- **Job:** carry vapour between two hollow joint pieces in a laboratory still, up from the flask side, across, and down to the condenser side.
- **Datum:** centre of the condenser-side joint piece's end face. The flask-side face is centred 182 mm across and 61.8 mm higher. Both faces look straight up.
- **Neighbours' ends:** 22 mm outside, 18.4 mm bore, expansion 3.3 × 10⁻⁶ per K. Each piece is straight, 46 mm long, and can serve as a handle during manufacture. The connections must be gas-tight, without a step.
- **Room:** nothing higher than 140 mm above the datum.
- **Drainage:** liquid past the highest point runs to the condenser side, even at a 5° lean.
- **Passage:** at least 15 mm; contents visible.
- **Loads:** full vacuum inside; 8 N up or down at the condenser end with the flask end held.
- **Environment:** vapour to 200 °C, solvents, autoclave.
- **Quantity:** 2,000 a year.

The contents must be visible and the ends must match their neighbours in expansion, so this is drawn borosilicate 3.3 tube, 22 mm outside with a 1.8 mm wall. A 274 mm length is fused to both joint pieces while straight, then bent twice in one plane and annealed.

The arm falls 15° toward the condenser, which leaves 10° at the worst lean. The flask-side bend turns 105° at a 33 mm radius, 1.5 diameters, the tightest I allow for jig bending. Its outer wall thins to about 1.4 mm. The condenser-side bend turns 75° at an easier 42 mm.

Below the tight bend, 11 mm of straight tube plus the 46 mm neighbour gives 57 mm to hold, against the 55 mm I want. The top stands 117 mm above the datum.

8 N at the free end gives 8 × 182/534 = 2.7 MPa in straight tube, and an estimated 5.5 MPa in the tight bend, to be tested.

CAD program (FreeCAD, mm):

```python
"""Bent tube. The sloping arm with both bends and legs, from seam to seam.

Y points up and X toward the flask side. The origin is the centre of the condenser-side
joint piece's lower end, 46 mm below the brief's datum.
"""

from math import radians, sin, tan

import FreeCAD as App
import Part
from FreeCAD import Vector

TUBE_D = 22
WALL = 1.8  # medium-wall stock
BORE = TUBE_D - 2 * WALL
SEAM = 46  # length of a joint piece, from its lower end up to the butt seam
SPAN = 182
SLOPE = 15
OUTLET_LEG = 113  # legs run from the joint piece's lower end to the arm's axis
INLET_LEG = 100
OUTLET_R = 42
INLET_R = 1.5 * TUBE_D
RISE = SPAN * tan(radians(SLOPE))
INLET_TIP = OUTLET_LEG + RISE - INLET_LEG


def bend(before, corner, after, radius):
    """Arc that rounds the corner between two straight runs."""
    u = (before - corner).normalize()
    v = (after - corner).normalize()
    inward = (u + v).normalize()
    half = u.getAngle(v) / 2
    setback = radius / tan(half)
    middle = corner + inward * (radius / sin(half) - radius)
    return Part.Arc(corner + u * setback, middle, corner + v * setback)


def rod(diameter):
    """Solid round bar along the centre line."""
    circle = Part.Circle(start, Vector(0, 1, 0), diameter / 2)
    return centre_line.makePipeShell([Part.Wire(circle.toShape())], True, False)


start = Vector(0, SEAM, 0)
outlet_corner = Vector(0, OUTLET_LEG, 0)
inlet_corner = Vector(SPAN, OUTLET_LEG + RISE, 0)
end = Vector(SPAN, INLET_TIP + SEAM, 0)

outlet_bend = bend(start, outlet_corner, inlet_corner, OUTLET_R)
inlet_bend = bend(outlet_corner, inlet_corner, end, INLET_R)
centre_line = Part.Wire([
    Part.LineSegment(start, outlet_bend.StartPoint).toShape(),
    outlet_bend.toShape(),
    Part.LineSegment(outlet_bend.EndPoint, inlet_bend.StartPoint).toShape(),
    inlet_bend.toShape(),
    Part.LineSegment(inlet_bend.EndPoint, end).toShape(),
])

# The wall is drawn even; bending thins it to about 1.4 on the outside of the tight bend
tube = rod(TUBE_D).cut(rod(BORE))

result = tube
Part.show(result)
```
